Four lifting lugs, 240 a year, for a welded steel tank cover that weighs about 2.5 t with its fittings. They stand on the 20 mm cover plate, 280 mm either side of its centre line, in two rows 2,570 mm apart along the tank. Under each row runs a 25 mm thick cross brace, and each lug should stand in line with it.

Assume that two lugs carry everything, with slings up to 30 degrees from plumb along the tank, which is square to the braces. The shackle pins are up to 40 mm. The lugs stay on the cover outdoors for good.

Two lugs share 24.5 kN, so each lifts 12.3 kN, and the slanting sling adds 7.1 kN sideways. Standing in line with the brace puts the lift straight into it, but turns the lug's thin direction toward the sideways pull. That settles the thickness.

The eye's centre is 65 mm up. 7.1 kN x 65 mm on a foot 110 wide and 20 thick gives 63 MPa, plus 6 MPa from the lift, which is modest for mild steel.

The 45 mm eye takes a 40 mm pin with play. The round head is concentric with it and leaves 32.5 mm of metal all round. Below the eye 42 mm remain for the shackle to swing clear of the weld. The whole lug is one laser-cut outline, welded round its foot and painted with the cover.

The part in OpenSCAD (millimetres):

```openscad
// Cover lug.

$fn = 192;

COVER_LUG_W = 110;
COVER_LUG_T = 20;
COVER_LUG_EYE = 45;

module eye_plate(w, t, eye, eye_z) {
    translate([0, t, 0])
        rotate([90, 0, 0])
            linear_extrude(t)
                difference() {
                    union() {
                        translate([-w / 2, 0]) square([w, eye_z]);
                        translate([0, eye_z]) circle(d = w);
                    }
                    translate([0, eye_z]) circle(d = eye);
                }
}

eye_plate(COVER_LUG_W, COVER_LUG_T, COVER_LUG_EYE, COVER_LUG_EYE + COVER_LUG_T);
```
